Close the open top of a robot's clear ABS water tank for good, and lead its filler up through the housing; the robot works in any attitude on a wall, with up to 80 g of water. Measure from the filler's axis at the tank's rim (mm). The rim, 1.8 wide, has a straight edge 21.5 to one side, 121 long, and an end bowed R180 20.7 to the other, with corners of R40.2 and notches 11.2 wide running outward at 37° from (±49, 1). Above the rim, two housing ribs lie at 1.9 beyond the filler, and a deck at 11 with a 25.2 hole. Two screw heads hang below the deck, down to 7.8, at 33 to each side of the filler and 18 toward the straight edge. The top cover's underside is at 13, with an 18.8 hole and a foam ring, 24.4 x 18.2 and 3 thick, to squeeze below it. The neck should end at 15.6 and take a plug for a 15 mm bore. 60,000 a year.

Tank and lid must never part or leak, so the lid is moulded in the same clear ABS and welded by ultrasound. A pointed ridge, 0.3 mm high, follows the middle of the rim and melts. A tongue just inside the wall places the lid and keeps melt out of the water.

The rim plate is 1.5 mm thick and passes under the two ribs. Toward the body's middle it rises into a flat-topped dome 7.4 mm high, which uses room under the deck for more water and clears the two screw heads by 0.4 mm as drawn, 0.7 mm once welded.

The neck has two diameters. The lower, 24.4 mm, ends just under the deck in a step 10.95 mm up; there the foam ring is squeezed from 3 to about 2 mm. The lid sinks by 0.3 mm as the ridge melts, so step and neck are drawn that much higher, at 11.25 and 15.9. Drawn at their final heights, they would end at 10.65 and 15.3, and the ring would be squeezed to only 2.35 mm. The upper, 18.4 mm, passes the cover with 0.2 mm all round. The 15 mm bore widens by 0.6° a side downward, so the core draws out from below, and the lower neck is hollowed to keep its walls near 1.8 mm.

CAD program (FreeCAD, mm):

```python
"""Tank lid, filler upward. The filler's axis is at x = 0, y = 106 and the tank's rim at z = 56; the straight edge lies toward -y."""

import math
import FreeCAD as App
import Part
from FreeCAD import Vector

DRAFT = 0.8
DIRECTOR = 0.3  # height of the ridges that an ultrasonic weld melts; the welded pieces are drawn before they sink by it
BASE_Z = 20.3
CROWN_Z = 79.4
CORNER_X, CORNER_Y, CORNER_R, END_R = 20.5, 85, 45, 185
END_Y = CORNER_Y - math.sqrt((END_R - CORNER_R) ** 2 - CORNER_X**2) + END_R
TOP_Y = 73
FILLER_Y = 106
FILLER_BORE = 15
FILLER_Z = 71.6 + DIRECTOR  # at 71.6 once the weld has let the lid sink
FILLER_NECK_D = 18.4
FILLER_STEP_D = 24.4
FILLER_STEP_Z = 66.95 + DIRECTOR  # likewise at 66.95
TOWERS = [((s * x, t * y), top) for x, y, top in ((57, 24, 36), (49, 107, 46)) for s in (1, -1) for t in (1, -1)]
TANK_Y = 84.5
TANK_IN = 4.8
TANK_TOP = 56
TANK_WALL = 1.8
TANK_DOME_Z = 63.4
TANK_DOME_R = 45
TANK_LID_T = 1.5


def tan(degrees):
    return math.tan(math.radians(degrees))


def polar(r, degrees):
    return r * math.cos(math.radians(degrees)), r * math.sin(math.radians(degrees))


def post(at, z0, z1, d, draft=DRAFT):
    """An upright round of diameter d at z0 that narrows toward z1."""
    length = abs(z1 - z0)
    return Part.makeCone(d / 2, d / 2 - length * tan(draft), length, Vector(*at, z0), Vector(0, 0, z1 - z0))


def prism(plan, inset, z0, z1, draft=DRAFT):
    """An outline, drawn by plan(inset), that stands at z0 and narrows toward z1."""
    foot = plan(inset).translated(Vector(0, 0, z0))
    if not draft:
        return Part.Face(foot).extrude(Vector(0, 0, z1 - z0))
    end = plan(inset + abs(z1 - z0) * tan(draft)).translated(Vector(0, 0, z1))
    return Part.makeLoft([foot, end], True, True)


def rectangle(x0, x1, y0, y1):
    return Part.makePolygon([Vector(x0, y0, 0), Vector(x1, y0, 0), Vector(x1, y1, 0), Vector(x0, y1, 0), Vector(x0, y0, 0)])


def slot(a, b, width):
    """A flat bar with round ends from a to b."""
    a, b = Vector(*a), Vector(*b)
    along = (b - a).normalize() * (width / 2)
    side = Vector(-along.y, along.x, 0)
    return Part.Wire([Part.LineSegment(a - side, b - side).toShape(), Part.Arc(b - side, b + along, b + side).toShape(),
                      Part.LineSegment(b + side, a + side).toShape(), Part.Arc(a + side, a - along, a - side).toShape()])


def body_plan(inset):
    """Straight sides, round corners, bowed ends."""
    r, lean = CORNER_R - inset, math.degrees(math.asin(CORNER_X / (END_R - CORNER_R)))
    on = lambda a, s, t: Vector(s * (CORNER_X + polar(r, a)[0]), t * (CORNER_Y + polar(r, a)[1]), 0)
    last, edges = 90 - lean, []
    for s in (1, -1):
        edges += [Part.LineSegment(on(0, s, -s), on(0, s, s)).toShape(),
                  Part.Arc(on(0, s, s), on(last / 2, s, s), on(last, s, s)).toShape(),
                  Part.Arc(on(last, s, s), Vector(0, s * (END_Y - inset), 0), on(last, -s, s)).toShape(),
                  Part.Arc(on(last, -s, s), on(last / 2, -s, s), on(0, -s, s)).toShape()]
    return Part.Wire(edges)


def tank_outline(inset, z0, z1, draft):
    body = prism(body_plan, TANK_IN + inset, z0, z1, draft)
    return body.common(prism(lambda i: rectangle(-80, 80, TANK_Y + i, 150), inset, z0, z1, draft))


def tank_notches(inset, z0, z1, draft):
    """The ways that the shell's screw posts take through the tank."""
    return [prism(lambda i: slot((x, y), (x + math.copysign(16, x), y + 12), 12.2 + 2 * i), inset, z0, z1, draft)
            for (x, y), _ in TOWERS if y > TANK_Y]


def tank_rim(inset, z0, z1, draft=0):
    rim = tank_outline(inset, z0, z1, draft)
    for notch in tank_notches(inset - (TANK_TOP - BASE_Z) * tan(DRAFT), z0, z1, draft):
        rim = rim.cut(notch)
    return rim


def tank_dome(inset):
    z1 = TANK_DOME_Z - inset
    dome = post((0, TOP_Y), TANK_TOP, z1, 2 * (TANK_DOME_R - inset), 3)
    return dome.common(prism(lambda i: rectangle(-60, 60, TANK_Y + 1.4 + i, 150), inset, TANK_TOP, z1, 3))


def filler_bore():
    return post((0, FILLER_Y), FILLER_Z, TANK_TOP, FILLER_BORE, -0.6)


neck, base, ridge = (0, FILLER_Y), TANK_TOP + DIRECTOR, TANK_WALL / 2
lid = tank_rim(0, base, base + TANK_LID_T)
director = tank_rim(ridge - DIRECTOR, base, TANK_TOP, 35).cut(tank_rim(ridge + DIRECTOR, base, TANK_TOP, -35))  # energy director, all round the rim
tongue = tank_rim(TANK_WALL + 0.12, TANK_TOP - 1.2, base).cut(tank_rim(TANK_WALL + 1.2, TANK_TOP - 1.2, base))  # tongue that places the lid and traps the melt
dome = tank_dome(0).common(Part.makeBox(120, 150, CROWN_Z - base, Vector(-60, 0, base)))
lid = lid.multiFuse([director, tongue, dome,
                     post(neck, base, FILLER_STEP_Z, FILLER_STEP_D),
                     post(neck, FILLER_STEP_Z, FILLER_Z, FILLER_NECK_D)]).removeSplitter()
for hollow in (tank_dome(TANK_WALL),
               post(neck, TANK_TOP, FILLER_STEP_Z - TANK_WALL, FILLER_STEP_D - 2 * TANK_WALL),
               filler_bore()):
    lid = lid.cut(hollow)

result = lid.removeSplitter()
Part.show(result)
```
